We need the top cover of a radio-controlled bait boat, 120 a year, for rain, sun and brief dipping. Datum: 1.2 aft of the stern edge, centreline, cover's lower edge.

- Hull flange: top at z = 4.7, x = 5 to 781, 292 wide, pointed bow. A 7 mm joint ring lies on it, under your edge.
- Two trays, 239 x 107 over their rims, whose undersides are at z = 71.5, centred at x = 197.5, y = ±85.5. They tip outward about y = ±119, z = 31, in 10 mm bushes at both ends.
- Battery, 151 x 65, lifted out at x = 460, y = -3. Lid studs M4 at (358, ±56) and (566, 0).
- Handle bolts M5 at x = 101.5 and 293.5, lifting 76 N.
- Seven 8 mm lamp bezels: three ahead, two astern, one each side.
- Switch M12 (370, 98), vent M12 (470, 86), antenna M6 (358, -102), meter 34 x 18 (432, 87).

One large weatherproof skin at 120 a year suits thermoforming. ASA stands sunlight without paint. The wall is 2.2 mm after forming.

The shape must leave a raised tool, so every wall has draft: 4 to 5 degrees in the tray bays, 6 on the lip, 7 to 21 on the house. The lip is 14 high and hangs outside the hull's flange, hiding the joint and leaving a flat corner for the ring.

Two bays, x = 86 to 309 at the foot, open outboard so the trays can swing out. Their rims pass 2.5 over the roof at z = 69. The spine left between the bays, 70 wide at its foot, carries the handle.

The battery opening is 187 x 108. It sits on a coaming 7 above the roof, so water on the roof runs off before it reaches the lid's seal. The two openings are routed, and the 19 round holes are drilled in a jig: the lamps' square to their walls, the tray bushes' in line with each other.

The part in CadQuery (millimetres):

```python
"""Deck."""

from math import copysign, cos, radians, sin, tan
import cadquery as cq
from cadquery import Vector


def sind(angle):
    return sin(radians(angle))


def cosd(angle):
    return cos(radians(angle))


def tand(angle):
    return tan(radians(angle))


SIDES = (1, -1)  # port, starboard
M4_CLEAR = 4.5
M5_CLEAR = 5.5
DECK_WALL = 2.2
HATCH_WALL = 3
FLANGE_Z, FOREDECK_Z, HOUSE_Z, COAMING_Z = 14, 28, 69, 76
LIP_DRAFT, FOREDECK_DRAFT, HOUSE_DRAFT, BAY_DRAFT, HOUSE_RAKE, NOSE_RAKE, HATCH_DRAFT = 6, 30, 9, 4, 21, 13, 6
HOUSE_AFT, BAY_AFT, BAY_FORE, POD_X, NOSE_X, HOUSE_Y, SPINE_Y = 30, 86, 309, 584, 654, 138, 35
SHOULDER_X, SHOULDER_Y, SHOULDER_DRAFT = 405, 135, 7  # forward of the bays the house's side draws in with the lip
FOREDECK_PEAK, FOREDECK_R = 590, 3000
ROOF_BREAK, ROOF_R, RIDGE_Z, RIDGE_R, RIDGE_SLOPE = 520, 550, 68, 12, 38
LIP_PLAN = [(-2, 0, 1000, LIP_DRAFT), (10, 150, 12, LIP_DRAFT), (430, 150, 1190, LIP_DRAFT), (680, 95, 480, LIP_DRAFT), (790, 0, 9, LIP_DRAFT)]
FOREDECK_PLAN = [(x, y, r, FOREDECK_DRAFT) for x, y, r in ((370, 131, 8), (428, 131, 300), (530, 116, 500), (640, 78, 400), (754, 0, 8))]
HOUSE_PLAN = [(HOUSE_AFT, HOUSE_Y, 9, HOUSE_DRAFT), (BAY_AFT, HOUSE_Y, 6, BAY_DRAFT), (BAY_AFT, SPINE_Y, 8, 5), (BAY_FORE, SPINE_Y, 8, BAY_DRAFT),
              (BAY_FORE, HOUSE_Y, 6, SHOULDER_DRAFT), (SHOULDER_X, SHOULDER_Y, 7, 10), (SHOULDER_X + 4, 121, 6, 12), (505, 112, 400, 19),
              (POD_X, 93, 8, NOSE_RAKE), (POD_X, 50, 5, 7), (NOSE_X, 34, 8, NOSE_RAKE)]
HATCH_PLAN = [(x, y, r, HATCH_DRAFT) for x, y, r in ((343, 71, 11), (490, 71, 250), (572, 42, 60), (590, 0, 40))]
OPENING_PLAN = [(367, 54, 10, 0), (487, 54, 230, 0), (554, 30, 14, 0)]  # under the hatch
HATCH_GAP = 1
HATCH_Z0 = HOUSE_Z + 0.4
KNOBS = [(358, -56), (358, 56), (566, 0)]
TRAY_X0 = 78
TRAY_X1 = 317
TRAY_X = (TRAY_X0 + TRAY_X1) / 2
PIVOT_Y = 119
PIVOT_Z = 31
BUSH_WALL_HOLE = 10.2
POST_PITCH = 192
POSTS = [TRAY_X - POST_PITCH / 2, TRAY_X + POST_PITCH / 2]
ANTENNA_AT = (358, -102)
SWITCH_AT = (370, 98)
METER_AT, METER_CUT, METER_R = (432, 87), (34, 18), 3.5  # to port of the hatch
VENT_AT = (470, 86)  # to port of the hatch: lets the hull breathe and the battery's gas out
ANTENNA_HOLE, SWITCH_HOLE, VENT_HOLE, LAMP_HOLE = 6.5, 12.5, 12.5, 8.1
POD_LAMP = (66, 52)
NOSE_LAMP_Z = 53
SIDE_LAMP = (383, 56)
STERN_LAMP = (100, 50)
UP = (0, 0, 1)
FORE = (1, 0, 0)
AFT = (-1, 0, 0)


def both_sides(port, aft_draft=0):
    """A port half plan with its starboard mirror image."""
    return port + [(x, -y, r, port[k - 1][3] if k else aft_draft) for k, (x, y, r, _) in enumerate(port) if y][::-1]


LIP, HATCH, OPENING = both_sides(LIP_PLAN), both_sides(HATCH_PLAN, HATCH_DRAFT), both_sides(OPENING_PLAN)


def plan(ring, z=0.0, rise=0.0, inset=0.0):
    """The outline of a plan at z, with its walls followed for rise and moved in by inset."""
    ways = [(Vector(*b[:2]) - Vector(*a[:2])).normalized() for a, b in zip(ring, ring[1:] + ring[:1])]
    moves = [rise * tand(draft) + inset / cosd(draft) for *_, draft in ring]
    arcs = []
    for k, (x, y, r, _) in enumerate(ring):
        u, v = ways[k - 1], ways[k]
        turn, half = u.cross(v).z, u.getAngle(v) / 2
        corner = Vector(x, y, z) + (u * moves[k] - v * moves[k - 1]) * (1 / turn)
        r = max(r + copysign(inset, turn), 2)
        arcs.append((corner - u * (r * tan(half)), corner + (v - u).normalized() * (r * (1 / cos(half) - 1)), corner + v * (r * tan(half))))
    return cq.Wire.assembleEdges([edge for a, b in zip(arcs, arcs[1:] + arcs[:1])
                                  for edge in (cq.Edge.makeThreePointArc(*a), cq.Edge.makeLine(a[2], b[0]))])


def terrace(ring, given_at, z0, z1, inset, way=1):
    """A drafted block on a plan, from z0 to z1. It narrows upward, or downward if way is -1."""
    return cq.Solid.makeLoft([plan(ring, z, way * (z - given_at), inset) for z in (z0, z1)], True)


def creases(solid, low=-999, high=999):
    """The sharp edges of a solid that lie between two heights."""
    beside = {}
    for face in solid.Faces():
        for edge in face.Edges():
            beside.setdefault(edge.hashCode(), (edge, []))[1].append(face)
    sharp = []
    for edge, faces in beside.values():
        if len(faces) == 2:
            middle = edge.positionAt(0.5)
            if low < middle.z < high and faces[0].normalAt(middle).getAngle(faces[1].normalAt(middle)) > radians(2):
                sharp.append(edge)
    return sharp


def blended(shape, radius, low=-999, high=999):
    solid = shape.Solids()[0]
    return solid.fillet(radius, creases(solid, low, high))


def bay_wall(z, t=0.0):
    """How far a bay's end wall stands back from its foot at height z, t inside the skin."""
    return (z - FLANGE_Z) * tand(BAY_DRAFT) + t / cosd(BAY_DRAFT)


def lamp_seat(x, y, z, way, rake):
    """A lamp's seat on a wall whose foot passes through x, y and which faces that way."""
    way = Vector(*way).normalized()
    return cq.Plane(Vector(x, y, z) - way * ((z - FLANGE_Z) * tand(rake)), xDir=way.cross(Vector(*UP)), normal=way * cosd(rake) + Vector(*UP) * sind(rake))


HEAD_LAMPS = [lamp_seat(POD_X, POD_LAMP[0], POD_LAMP[1], FORE, NOSE_RAKE), lamp_seat(NOSE_X, 0, NOSE_LAMP_Z, FORE, NOSE_RAKE), lamp_seat(POD_X, -POD_LAMP[0], POD_LAMP[1], FORE, NOSE_RAKE)]
SHOULDER_TAPER = (HOUSE_Y - SHOULDER_Y) / (SHOULDER_X - BAY_FORE)
SIDE_LAMPS = [lamp_seat(SIDE_LAMP[0], side * (HOUSE_Y - SHOULDER_TAPER * (SIDE_LAMP[0] - BAY_FORE)), SIDE_LAMP[1], (SHOULDER_TAPER, side, 0), SHOULDER_DRAFT) for side in SIDES]
STERN_LAMPS = [lamp_seat(HOUSE_AFT, side * STERN_LAMP[0], STERN_LAMP[1], AFT, HOUSE_RAKE) for side in SIDES]
LAMPS = HEAD_LAMPS + SIDE_LAMPS + STERN_LAMPS
DECK_HOLES = [*[(seat, LAMP_HOLE) for seat in LAMPS],
              *[(cq.Plane((x, y, COAMING_Z)), M4_CLEAR) for x, y in KNOBS],
              *[(cq.Plane((x, 0, HOUSE_Z)), M5_CLEAR) for x in POSTS],
              (cq.Plane((*ANTENNA_AT, HOUSE_Z)), ANTENNA_HOLE), (cq.Plane((*SWITCH_AT, HOUSE_Z)), SWITCH_HOLE), (cq.Plane((*VENT_AT, HOUSE_Z)), VENT_HOLE),
              *[(cq.Plane((BAY_FORE + bay_wall(PIVOT_Z), side * PIVOT_Y, PIVOT_Z), normal=AFT), BUSH_WALL_HOLE) for side in SIDES],
              *[(cq.Plane((BAY_AFT - bay_wall(PIVOT_Z), side * PIVOT_Y, PIVOT_Z), normal=FORE), BUSH_WALL_HOLE) for side in SIDES]]


def roof_form(t):
    """The space under the roof: level, then falling forward, with a ridge along the nose."""
    fall = [(ROOF_BREAK + (ROOF_R - t) * sind(a), HOUSE_Z - ROOF_R + (ROOF_R - t) * cosd(a)) for a in (9, 18)]
    r, centre = RIDGE_R - t, RIDGE_Z - RIDGE_R
    eaves = centre + r / cosd(RIDGE_SLOPE) - 40 * tand(RIDGE_SLOPE)
    side, shoulder = r * sind(RIDGE_SLOPE), centre + r * cosd(RIDGE_SLOPE)
    gable = (
        cq.Workplane("YZ", origin=(ROOF_BREAK, 0, 0))
        .moveTo(-40, eaves)
        .lineTo(-side, shoulder)
        .threePointArc((0, centre + r), (side, shoulder))
        .lineTo(40, eaves)
        .close()
        .extrude(NOSE_X - ROOF_BREAK)
    )
    roof = (
        cq.Workplane("XZ", origin=(0, 200, 0))
        .moveTo(700, 0)
        .lineTo(0, 0)
        .lineTo(0, HOUSE_Z - t)
        .lineTo(ROOF_BREAK, HOUSE_Z - t)
        .threePointArc(*fall)
        .close()
        .extrude(400)
        .union(gable)
        .solids()
        .val()
    )
    valleys = [edge for edge in creases(roof, low=50)
               if abs(edge.positionAt(0.5).y) < 40 and ROOF_BREAK < edge.positionAt(0.5).x < NOSE_X - 1]
    return roof.fillet(6 + t, valleys)


def deck_form(t, foot=0):
    flange = blended(terrace(LIP, 0, foot, FLANGE_Z - t, t), 4.5 - t, low=5)
    camber = (
        cq.Workplane("XZ", origin=(0, 200, 0))
        .moveTo(FOREDECK_PEAK, FOREDECK_Z - FOREDECK_R)
        .circle(FOREDECK_R - t)
        .extrude(400)
        .val()
    )
    foredeck = terrace(both_sides(FOREDECK_PLAN, FOREDECK_DRAFT), FLANGE_Z, 8, FOREDECK_Z + 2, t)
    foredeck = blended(foredeck.intersect(camber).clean(), 5 - t, low=9)
    house = terrace(both_sides(HOUSE_PLAN, HOUSE_RAKE), FLANGE_Z, 9, HOUSE_Z + 2, t)
    house = blended(house.intersect(roof_form(t)).clean(), 5.5 - t, low=12)
    coaming = blended(terrace(HATCH, HATCH_Z0, 55, COAMING_Z - t, HATCH_WALL + HATCH_GAP + t), 4 - t, low=HATCH_Z0)
    house = blended(house.fuse(coaming).clean(), 1 + t, low=50)
    lower = blended(flange.fuse(foredeck).clean(), 3 + t, low=5)
    return blended(lower.fuse(house).clean(), 2 + t, low=5)


outside, inside = deck_form(0), deck_form(DECK_WALL, -1)
opening = cq.Solid.extrudeLinear(plan(OPENING, COAMING_Z + 1), [], Vector(0, 0, -6))
meter = (
    cq.Workplane("XY", origin=(*METER_AT, HOUSE_Z + 1))
    .rect(*METER_CUT)
    .extrude(-6)
    .edges("|Z")
    .fillet(METER_R)
)
holes = cq.Compound.makeCompound(
    [cq.Solid.makeCylinder(d / 2, 6, seat.origin - seat.zDir * 4, seat.zDir) for seat, d in DECK_HOLES]
)

result = (
    cq.Workplane(obj=outside.Solids()[0])
    .cut(cq.Workplane(obj=inside.Solids()[0]))
    .cut(cq.Workplane(obj=opening))
    .cut(meter)
    .cut(cq.Workplane(obj=holes))
)
```
